Behind a toy car's tray runs a trailing wheel, and this block, 30,000 a year, carries its axle, plugs under the tray by hand and serves as a building block in other models. The tray offers one column of seven sockets at 10 mm pitch, 6.9 mm between their ribs, the first 5 mm ahead of its tail edge; the axle lies crosswise 25 mm behind that edge and 12.5 mm below the tray's underside, with a journal 6.75 mm across at its head, tapering to 6.5 mm, and 11.35 mm long, and the wheel's hub begins 6.3 mm to the left of the column's centreline. A gearbox fills the next column on the right, 5 mm from the centreline, up to 30 mm ahead of the edge, and a press on the car pushes the wheel up with 11 N, 10.3 mm to the left of the centreline.

The wheel's load tries to lever the block out of the tray about its tail edge, so length matters most. I use all seven cells and 30 mm behind them: a beam 100 mm long and 20 mm high, with studs 5, 25, 45 and 65 mm ahead of the edge. The front stud is then pulled with 11 × 25 × 65 / 6900 = 2.6 N. The wheel's offset twists the beam about the edge of its flat top, 4.4 mm from the centreline, and adds about 11 × 5.9 / 4.4 / 4 = 3.7 N to each stud. What the fit holds is to be tested.

The beam is 9.8 mm wide, which leaves 0.1 mm to the gearbox. Its last cell is the bearing: a bore 7.0 mm wide at the head's side, tapering with the journal, in a boss that stands 1.25 mm out toward the wheel. That keeps the wheel off the beam.

It is moulded in ABS, whose even shrinkage suits the stud fits. Sockets in the top, bottom and sides let other blocks plug in, and they core the beam out to thin walls. The last cell's bottom socket is the exception: the bearing's boss leaves it 2.8 mm deep, too shallow for a 5 mm stud.

The part in CadQuery (millimetres):

```python
"""Axle block. A beam of the block system, one cell wide, whose last cell is the rear axle's bearing.
x runs left from the column's centreline, y back from the beam's front end, 70 mm ahead of the tray's tail edge, and z up from the tray's underside.
The REAR_ places, BEAM_Y, AXLE_Z and TRAY_Z are measured in the car: from its middle, the tray's front edge and the floor."""

import math
import cadquery as cq

GRID = 10
BLOCK = 2 * GRID
SKIN = 1.4  # outer walls, at a socket's mouth; the long sides of this narrowed beam keep 1.3
PARTITION = 1
SOCKET = 6.9  # between the crests of the ribs, at the mouth of every socket, upright or sideways
GRIP = 0.08  # interference of studs on the ribs; their mould steel is tuned by trial to within 0.03
STUD = SOCKET + GRIP  # at the root of every stud
STUD_H = 5
STUD_BORE = 4.2
RIB_W = 1.3
RIB_PITCH = 3.2
FLOOR_RIB_L = 7.5
DIVIDER = 1.5  # between two windows
EDGE_R = 0.5
LEAD_IN = 0.4
DRAFT = 0.6  # degrees, in sockets, and on studs and ribs
WALL_DRAFT = 1
BOX_H = 21
TYRE_BORE, TYRE_CORD = 33.4, 3.8
AXLE_Z = TYRE_BORE / 2 + TYRE_CORD
FLANGE_D = 37
WHEEL_BACK = -4
REAR_X, REAR_Y, REAR_Z = -4.7, 135, FLANGE_D / 2
REAR_BLOCK_X = -15
BEAM_Y, BEAM_L, BEAM_STUDS = 40, 5 * BLOCK, (5, 25, 45, 65)  # the block reaches far under the tray
BEAM_W = GRID - 0.2  # it clears the gearmotor in the next column
JOURNAL_D = 6.75
JOURNAL_PLAY = 0.25
JOURNAL_BOSS_D = 9.4
END_FLOAT = 0.15
TRAY_Z = AXLE_Z + BOX_H / 2
REAR_HUB_X = REAR_X + WHEEL_BACK
SIDES = (1, -1)
COMPASS = {"E": 0, "N": 90, "W": 180, "S": 270}
RIB_PAIR = (-RIB_PITCH / 2, RIB_PITCH / 2)


def cell_outline(walls, ribs):
    """A pocket's outline: the distances of its east, north, west and south walls, less the ribs at the given offsets along each side."""
    east, north, west, south = walls
    places = [
        cq.Location((0, 0, 0), (0, 0, 1), COMPASS[side]) * cq.Location((SOCKET / 2 + RIB_W, y, 0))
        for side, offsets in ribs.items()
        for y in offsets
    ]
    return (
        cq.Sketch()
        .polygon([(-west, -south), (east, -south), (east, north), (-west, north), (-west, -south)])
        .push(places)
        .slot(RIB_W, RIB_W, mode="s")
        .reset()
    )


def socket(ribbed, depth):
    """The pocket of one grid cell, open at z = 0 (negative depth: it runs down). Partitions carry two ribs, outer walls a low bead."""
    walls = [GRID / 2 - (PARTITION / 2 if side in ribbed else SKIN) for side in COMPASS]
    ribs = {side: RIB_PAIR if side in ribbed else (0,) for side in COMPASS}
    pocket = cq.Workplane("XY").placeSketch(cell_outline(walls, ribs)).extrude(abs(depth), taper=DRAFT)
    return pocket if depth > 0 else pocket.mirror("XY")


def window(ribbed, open_to):
    """A socket through an outer wall, which lies on z = 0 and is seen from +z; on the sides open_to it reaches to the floor behind it."""
    walls = [
        GRID / 2 - PARTITION / 2 if side in open_to else GRID / 2 - DIVIDER / 2 if side in ribbed else SOCKET / 2
        for side in COMPASS
    ]
    depth = SKIN + 0.3
    outline = cell_outline(walls, {side: RIB_PAIR for side in ribbed})
    return cq.Workplane("XY").placeSketch(outline).extrude(-depth)


def wall_face(x, y, z, facing):
    """The place of a window or stud on an upright wall that faces the given angle; its y points up."""
    a = math.radians(facing)
    return cq.Location(cq.Plane((x, y, z), (-math.sin(a), math.cos(a), 0), (math.cos(a), math.sin(a), 0)))


def floor_ribs():
    """Two ribs on a floor that lies in the xz plane, behind a window at z = 0."""
    below = cq.Workplane("XY").box(GRID, GRID, 4 * FLOOR_RIB_L).translate((0, -GRID / 2, 0))
    return (
        cq.Workplane("XY")
        .pushPoints([(x, 0) for x in RIB_PAIR])
        .slot2D(GRID - SOCKET, RIB_W, 90)
        .extrude(-FLOOR_RIB_L)
        .cut(below)
    )


def stud():
    """A hollow square stud on z = 0."""
    bore = (
        cq.Workplane("XY")
        .rect(STUD_BORE, STUD_BORE)
        .extrude(STUD_H, taper=WALL_DRAFT)
        .edges("not #Z")
        .fillet(EDGE_R)
        .rotate((0, 0, 0), (1, 0, 0), 180)
        .translate((0, 0, STUD_H))
    )
    return (
        cq.Workplane("XY")
        .placeSketch(cq.Sketch().rect(STUD, STUD).vertices().fillet(0.6).reset())
        .extrude(STUD_H, taper=DRAFT)
        .faces(">Z")
        .edges()
        .chamfer(LEAD_IN)
        .cut(bore)
    )


def rows(length):
    return [GRID / 2 + k * GRID for k in range(length // GRID)]


BEARING_AT = (REAR_Y - BEAM_Y, REAR_Z - TRAY_Z)
BEARING_END = REAR_HUB_X - REAR_BLOCK_X - END_FLOAT


def beam_neighbours(y, fore, aft):
    """The sides on which the block's cell at y has a partition."""
    return fore * (y > GRID) + aft * (y < BEAM_L - GRID)


def axle_block_pockets(way):
    """The sockets above (1) or below (-1) the floor, which in the last cell lies at the axle's height."""
    z0 = (way - 1) * GRID
    floors = {y: BEARING_AT[1] if y == BEARING_AT[0] else -GRID for y in rows(BEAM_L) if way < 0 or y not in BEAM_STUDS}
    return [
        socket(beam_neighbours(y, "S", "N"), z + way * PARTITION / 2 - z0).translate((0, y, z0))
        for y, z in floors.items()
    ]


def axle_block_sockets(side):
    """For each socket of the left (1) or right (-1) face: its y, and whether it is in the upper row. Upper and lower sockets alternate along each face."""
    return [(y, (k % 2 == 0) == (side > 0)) for k, y in enumerate(rows(BEAM_L - GRID))]


def axle_block_windows(side):
    """The sockets of one side; those under a stud are cored from the side alone."""
    windows = []
    for y, upper in axle_block_sockets(side):
        ribbed = beam_neighbours(y, *("W", "E")[::side])
        if upper and y in BEAM_STUDS:
            cutter = socket(ribbed + "S", SKIN - BEAM_W)
        else:
            cutter = window(ribbed, "S" if upper else "N")
        place = wall_face(side * BEAM_W / 2, y, -GRID / 2 if upper else -1.5 * GRID, 90 - side * 90)
        windows.append(cutter.val().moved(place))
    return windows


def axle_block_bore():
    """The drafted bore of the bearing and the lead-in at its mouth."""
    start, along = cq.Vector(-BEAM_W / 2, *BEARING_AT), cq.Vector(1, 0, 0)
    r = (JOURNAL_D + JOURNAL_PLAY) / 2
    length = BEAM_W / 2 + BEARING_END
    return [
        cq.Solid.makeCone(r, r - length * math.tan(math.radians(DRAFT)), length, start, along),
        cq.Solid.makeCone(r + LEAD_IN, r - LEAD_IN, 2 * LEAD_IN, start, along),
    ]


block = (
    cq.Workplane("XY")
    .box(BEAM_W, BEAM_L, BLOCK, centered=(True, False, False))
    .translate((0, 0, -BLOCK))
    .edges()
    .fillet(EDGE_R)
)

for cutter in axle_block_pockets(1) + axle_block_pockets(-1) + axle_block_windows(1) + axle_block_windows(-1):
    block = block.cut(cutter)

for s in SIDES:
    for y, upper in axle_block_sockets(s):
        if not (upper and y in BEAM_STUDS):
            ribs = floor_ribs().rotate((0, 0, 0), (0, 0, 1), 0 if upper else 180)
            for rib in ribs.solids().vals():
                block = block.union(rib.moved(wall_face(s * BEAM_W / 2, y, -GRID, 90 - s * 90)))

bearing = cq.Workplane("YZ", origin=(0, *BEARING_AT))
block = block.union(bearing.circle(JOURNAL_BOSS_D / 2).extrude((GRID - SKIN) / 2, both=True))
block = block.union(bearing.circle(JOURNAL_BOSS_D / 2 - 0.3).extrude(BEARING_END))
for cutter in axle_block_bore():
    block = block.cut(cutter)

for y in BEAM_STUDS:
    block = block.union(stud().translate((0, y, 0)))

result = block
```
